- Keeps a 7.5 kg battery in place on the base plate of a mobile robot. A separate bar holds the battery down from above.
- Battery: 230 x 180 x 110 mm, lying flat and centred on the datum.
- Base plate: M4 threads at (±80, ±55) mm from that centre.
- Four rubber pads, 20 mm across and 2.5 mm high under load, lie between this part and the battery at (±95, ±70).
- Room: the clamp bar's pillars start 122 mm to either side; other units start 98 mm in front and 104 mm behind.
- Sideways load: 31 N in the hardest stop the tyres can give.
- Dry indoor use, battery changed by a technician; 500 a year.

The battery only needs locating, since the bar above carries the lifting loads. A shallow tray is enough for 31 N, and 1.5 mm galvanised sheet needs no further coating.

It is laser cut and bent four times. The flanges rise to 23 mm, so they overlap the battery's sides by 19 mm once it stands on its pads. Between them the battery has 0.5 mm of play on each side, and it drops in without forcing.

The flanges stop short of the corners. No corner has to be closed or welded, and the bends don't run into each other.

Four 4.5 mm holes match the plate's threads. The screw heads lie under the battery: a low M4 button head is 2.2 mm high and the loaded pads are 2.5 mm, so the battery doesn't rest on the screws. Outside, the tray is 234 mm wide, which leaves 5 mm to each pillar.

The model, in build123d:

```python
"""Battery cradle."""

import math
from build123d import *

BATTERY = (230, 180, 110)
CRADLE_T = 1.5
CRADLE_SCREWS = (160, 110)


def sin(degrees):
    return math.sin(math.radians(degrees))


def cos(degrees):
    return math.cos(math.radians(degrees))


SIDES = (-1, 1)


def box_corners(x0, x1, y0, y1, radius=0):
    return (x0, y0, radius), (x1, y0, radius), (x1, y1, radius), (x0, y1, radius)


def grid(dx, dy, x=0, y=0):
    return [(x + sx * dx / 2, y + sy * dy / 2) for sx in SIDES for sy in SIDES]


def flange_plane(flange):
    """A flange is (from, to, angle, leg): it folds up along an edge that has the sheet on its left."""
    a, b = Vector(*flange[0]), Vector(*flange[1])
    along = (b - a).normalized()
    return Plane(origin=b, x_dir=(along.Y, -along.X, 0), z_dir=-along), (b - a).length


def bent(flange, thickness, radius):
    plane, length = flange_plane(flange)
    angle, leg = flange[2:]

    def point(r, turn, run=0):
        return r * sin(turn) + run * cos(turn), radius + thickness - r * cos(turn) + run * sin(turn)
    outer = radius + thickness
    with BuildPart() as part:
        with BuildSketch(plane):
            with BuildLine():
                ThreePointArc(point(outer, 0), point(outer, angle / 2), point(outer, angle))
                Polyline(point(outer, angle), point(outer, angle, leg), point(radius, angle, leg), point(radius, angle))
                ThreePointArc(point(radius, angle), point(radius, angle / 2), point(radius, 0))
                Line(point(radius, 0), point(outer, 0))
            make_face()
        extrude(amount=length)
    return part.part


CRADLE_HALF = (BATTERY[0] / 2 - 1, BATTERY[1] / 2 - 1)
CRADLE_CORNERS = box_corners(-CRADLE_HALF[0], CRADLE_HALF[0], -CRADLE_HALF[1], CRADLE_HALF[1])
CRADLE_FLANGES = [(tuple(a[i] + (b[i] - a[i]) * 0.04 for i in (0, 1)), tuple(b[i] + (a[i] - b[i]) * 0.04 for i in (0, 1)), 90, 20)
                  for a, b in zip(CRADLE_CORNERS, CRADLE_CORNERS[1:] + CRADLE_CORNERS[:1])]

with BuildPart() as cradle:
    with BuildSketch():
        Polygon(*[point for flange in CRADLE_FLANGES for point in flange[:2]], align=None)
        with Locations(*grid(*CRADLE_SCREWS)):
            Circle(2.25, mode=Mode.SUBTRACT)
    extrude(amount=CRADLE_T)
    add([bent(flange, CRADLE_T, CRADLE_T) for flange in CRADLE_FLANGES])

result = cradle.part
```
